The lower end of a robot thumb's bracket turns on this pivot, which joins a 4.98 mm bore, 7 mm long and open at the top, to a bearing of 5 × 11 × 3 mm below it. Taking the bracket's underside as zero, the bearing's inner ring lies from 3.5 to 6.5 mm below, with a shoulder 6.8 mm across, and nothing may project above the bore, where a cable and the thumb's drive move. A 50 N push on the thumb loads the bearing sideways with about 86 N; 300 pivots a year.

This is a plain headed pin, turned from 303 stainless. It goes up through the bearing and is pressed into the bracket.

The 5 mm shank is 0.02 mm larger than the bracket's bore. It enters 6.5 mm, so it ends 0.5 mm below the top and stays clear of the cable. A chamfer 0.5 mm long leads it in.

The head is 6.6 mm wide and 1.2 mm thick. It bears on the inner ring's 6.8 mm shoulder without touching the outer ring, and it keeps the bracket from lifting.

The bearing's middle lies 5 mm below the bracket. The side load therefore bends the shank with 86 × 5 = 430 N mm, which is 35 MPa in a 5 mm pin. A softer, free-cutting steel is enough.

CAD program (CadQuery, mm):

```python
"""Swivel pivot, head down. The bracket's underside, the brief's zero, is at z = 59.2 here."""

import cadquery as cq

SWIVEL_BEARING = (5, 11, 3, 12.5, 0.8)
CROSS_SHAFT = (12, 62.7)
BAR_R = 3.5
BLOCK_Z = 53.5

shaft, head = SWIVEL_BEARING[0] / 2, BLOCK_Z - SWIVEL_BEARING[4]
top = CROSS_SHAFT[1] + BAR_R - 0.5

result = (
    cq.Workplane("XZ")
    .polyline([(0, head - 1.2), (3.1, head - 1.2), (3.3, head - 1), (3.3, head), (shaft, head), (shaft, top - 0.5), (shaft - 0.3, top), (0, top)])
    .close()
    .revolve(360, (0, 0), (0, 1))
)
```
